Design the closing disc of a DN100 butterfly valve for oil, fuel and air. It turns 90° with its stem inside a rubber seat.

- Seat: bore 102 mm, straight for 18 mm along the pipe. The rim should press in 0.3 to 1 mm a side.
- Around the stem the seat has flats 40 mm across, 47 mm above and below the centre. The disc must seal there at every angle.
- Stem: 17.95 mm, straight through along the disc's diameter.
- A 6 mm hardened pin, 30 mm long, joins disc and stem 25 mm above the centre. It lies along the pipe when the valve is shut.
- Pressure: 16 bar from either side, 13.4 kN in all.
- Torque: up to 45 N m in use, 93 N m if the valve jams.
- Quantity: 3,000 a year.

The disc stands in the medium and rubs on rubber, so it is stainless 304. Investment casting gives the hub and thin plate together; the hub is then bored and the rim ground true to it and polished.

At 103.2 mm the rim presses 0.6 mm into the seat. It is 5 mm wide with 1.5 mm rounded edges, so it does not cut the rubber. The plate is 10 mm thick at the middle and thins to 4 mm just inside the rim, following the bending load.

The hub is 25 mm across to leave the flow open and widens to 33 mm at its ends. These are flat at 47.5 mm and press 0.5 mm into the seat. The outer edges of these flats, on the hub and on the plate beside it, have the rim's 1.5 mm round too: sharp, they could cut the rubber as the disc is pushed in and turned. The plate keeps 2 mm of flat to seal on there, as at the rim. The bore's mouths, which the stem fills, are only deburred.

The pin bears on 3.5 mm of hub wall each side. At 93 N m that is 4.3 kN / (6 x 3.5) = 206 MPa, about 304's yield: acceptable for a rare jam, but with no reserve. The pin hole is 0.02 mm tight.

The model, in build123d:

```python
"""Disc, about its centre, as it stands shut: the stem points up along y and the pipe runs along z."""

from build123d import *

CUT, KEEP = Mode.SUBTRACT, Mode.INTERSECT
STOCK = 0.4
DISC_D, DISC_RIM, DISC_EDGE, DISC_T, HUB_D, HUB_END_D, HUB_END = 103.2, 5, 1.5, 10, 25, 33, 47.5
STEM_BORE = 18
PIN_D = 6
PIN_AT = 25
PIN_TIGHT = 0.02


def revolved(points, axis=Axis.Z, mode=Mode.ADD):
    """Revolves (radius, height) points; a third number rounds that corner."""
    with BuildSketch(Plane.XZ if axis == Axis.Z else Plane.XY) as half:
        add(outline(points))
    revolve(half.sketch, axis, mode=mode)


def outline(points):
    with BuildSketch() as sketch:
        Polygon(*[p[:2] for p in points], align=None)
        for x, y, r in (p for p in points if len(p) == 3):
            fillet(sketch.vertices().sort_by_distance((x, y, 0))[0], r)
    face = sketch.face()
    return face if face.normal_at().Z > 0 else -face


def disc_casting(stock=STOCK):
    r, end = DISC_D / 2, HUB_END + stock
    side = [(r + stock, DISC_RIM / 2), (r - 4, DISC_RIM / 2), (r - 6, DISC_RIM / 2 - 0.5), (0, DISC_T / 2)]
    hub = [(HUB_D / 2, HUB_END - 7, 3), (HUB_END_D / 2, HUB_END - 2.5), (HUB_END_D / 2, end + 1), (0, end + 1)]
    with BuildPart() as part:
        revolved(side + [(x, -z, *edge) for x, z, *edge in reversed(side)])
        revolved(hub + [(x, -y, *edge) for x, y, *edge in reversed(hub)], Axis.Y)
        Box(2 * DISC_D, 2 * end, DISC_D, mode=KEEP)
        rim = [e for e in part.edges().filter_by(GeomType.CIRCLE) if e.radius > r - 1]
        flats = [e for face in part.faces().filter_by(Plane.XZ) for e in face.edges()]
        fillet(rim + flats, DISC_EDGE)  # all that rubs on the seat
    return part.part


with BuildPart() as part:
    add(disc_casting(0))
    Cylinder(STEM_BORE / 2, DISC_D, rotation=(90, 0, 0), mode=CUT)
    with Locations((0, PIN_AT)):
        Hole((PIN_D - PIN_TIGHT) / 2)

result = part.part
```
